At up to 1,720 rpm this rotor carries two vanes round a vacuum pump's iron chamber. Sizes in mm; z from the chamber's rear wall toward the motor.

- Chamber: z 0 to 90; its 80 bore lies 7 below the shaft. Oil seals gaps of 0.04 at the bore's top and both ends.
- Bushes, 20 bore: z -15.5 to -0.5, and 90.5 to 105.5.
- Rubber seals on 20: z -22 to -16, and 106 to 118.
- Coupling hub: 16 bore, z 129 to 154, key 5 x 5 x 20.
- Oil pump blade, 3.92 thick: slides across the 20 shaft, z -36 to -28; cover at -36.
- Vanes: opposite, 6.92 thick, 30 high, sliding 14, inner corners cut 9 x 22. Springs 4.2 thick join them at z 30 and 60.

Torque is 5 N m; gas pushes sideways with up to 1.5 bar. Quantity: 3,000 a year.

Rotor and shaft are one piece of C45 steel, so no joint between them can run out. C45 grows nearly like the iron chamber, and its journals can be induction hardened where the seals rub. It is turned, slotted, hardened and ground.

The body is 65.92 mm in diameter and 89.92 mm long, which leaves 0.04 mm at the bore and at each end.

The vane slots are 7 mm wide. Their floors lie 2 mm from the axis over the middle 34 mm, then rise on the cutter's 50 mm radius to 10.6 mm at the ends. A straight floor would cut into the journals, whose radius is 10 mm.

Four 5 mm holes pierce the web between the slots. Two take the springs; two let oil cross as one vane moves in and the other out.

The keyway leaves about 13 mm of the 16 mm end: 16 x 5,000 / (π x 13³) = 12 N/mm², which is low. A 4 mm slot in the tail drives the oil pump's blade and lets it slide. The tail's end runs inside the oil pump, where a lead-in would let oil leak back past the shaft, so it stays square. Its bare edges and the slot's would cut the rear seal's lip. That seal therefore goes on over a thin, greased sleeve with a tapered nose, which covers the last 9 mm of the tail, as the slot is 8.35 mm deep. The sleeve comes off before the oil pump is fitted.

CAD program (FreeCAD, mm):

```python
"""Rotor."""

import FreeCAD as App
import Part
from FreeCAD import Vector

JOINT_X = -52
HOUSING_L = 70
ADAPTOR_L = 24
ADAPTOR_PAD = 5
MOTOR_SHAFT_L = 40
HUB_L = 25
JAW_L = 16
PUMP_SHAFT = 16
END_PLAY, HUB_ROOM = 1, 2  # the spider floats between the hubs, and the pump's hub can be set back
ROTOR_D = 66
STATOR_L = 90
GAP = 0.04
FRONT_T = 22
REAR_T = 23
JOURNAL = 20
VANE_T = 7
SLOT_FLOOR = 2
SLOT_CUTTER = 100
SLOT_FLAT = 34
SPRING_Z = (30, 60)
ROOT_VENTS = (40, 50)
KEY, KEY_DEPTH = (20, 5), 3  # DIN 6885 A 5 x 5 x 20
OIL_PUMP_T = 13
BLADE = (4, 22.94, 8)
FRONT_X, ADAPTOR_X = JOINT_X - FRONT_T, JOINT_X + HOUSING_L
STATOR_X = FRONT_X - STATOR_L
MOTOR_X = ADAPTOR_X + ADAPTOR_L + ADAPTOR_PAD
SHAFT_END = MOTOR_X - MOTOR_SHAFT_L - JAW_L - END_PLAY - STATOR_X
SHOULDER, TAIL_END = SHAFT_END - HUB_L - HUB_ROOM, 0.15 - REAR_T - OIL_PUMP_T
TAIL_SLOT = 0.5 + BLADE[2] - REAR_T - OIL_PUMP_T  # its floor stays clear of the blade


def turned(*profile):
    """A profile of (radius, z), turned about z."""
    points = [Vector(r, 0, z) for r, z in profile]
    face = Part.Face(Part.makePolygon(points + points[:1]))
    return face.revolve(Vector(0, 0, 0), Vector(0, 0, 1), 360)


def slot_face(centre, across, flat, width):
    """A round-ended slot along z, with its width along the unit vector across."""
    a = across * (width / 2)
    up = Vector(0, 0, flat / 2)
    tip = Vector(0, 0, (flat + width) / 2)
    outline = [
        Part.LineSegment(centre + a - up, centre + a + up),
        Part.Arc(centre + a + up, centre + tip, centre - a + up),
        Part.LineSegment(centre - a + up, centre - a - up),
        Part.Arc(centre - a - up, centre - tip, centre + a - up),
    ]
    return Part.Face(Part.Wire([curve.toShape() for curve in outline]))


def rotor_profile(stock=0):
    """(radius, z) from the tail to the driven end, with stock on what is ground."""
    body, journal, seat = ROTOR_D / 2 - GAP + stock, (JOURNAL - GAP) / 2 + stock, PUMP_SHAFT / 2 + stock
    a, b = GAP - stock, STATOR_L - GAP + stock
    return [(journal, TAIL_END), (journal, a), (body, a), (body, b), (journal, b), (journal, SHOULDER - 3 - 3 * stock),
            (journal - 1 - stock, SHOULDER), (seat, SHOULDER), (seat, SHAFT_END - 1 - stock), (seat - 1 - stock, SHAFT_END)]


rotor = turned((0, TAIL_END), *rotor_profile(), (0, SHAFT_END))

# vane slots; their floors rise to clear the journals
for y in (-SLOT_CUTTER / 2 - SLOT_FLOOR, SLOT_CUTTER / 2 + SLOT_FLOOR):
    face = slot_face(Vector(-VANE_T / 2, y, STATOR_L / 2), Vector(0, 1, 0), SLOT_FLAT, SLOT_CUTTER)
    rotor = rotor.cut(face.extrude(Vector(VANE_T, 0, 0)))

# spring holes and root vents, drilled from one vane slot into the other
for z in SPRING_Z + ROOT_VENTS:
    rotor = rotor.cut(Part.makeCylinder(5 / 2, ROTOR_D / 2 + SLOT_FLOOR + 1, Vector(0, ROTOR_D / 2, z), Vector(0, -1, 0)))

# keyway
face = slot_face(Vector(0, PUMP_SHAFT / 2, SHAFT_END - HUB_L / 2), Vector(1, 0, 0), KEY[0] - KEY[1], KEY[1])
rotor = rotor.cut(face.extrude(Vector(0, -KEY_DEPTH, 0)))

# drives the oil pump's blade; a sleeve covers the slot and the square end while the rear seal goes on
rotor = rotor.cut(Part.makeBox(BLADE[0], 2 * JOURNAL, OIL_PUMP_T, Vector(-BLADE[0] / 2, -JOURNAL, TAIL_SLOT - OIL_PUMP_T)))

result = rotor.removeSplitter()
Part.show(result)
```
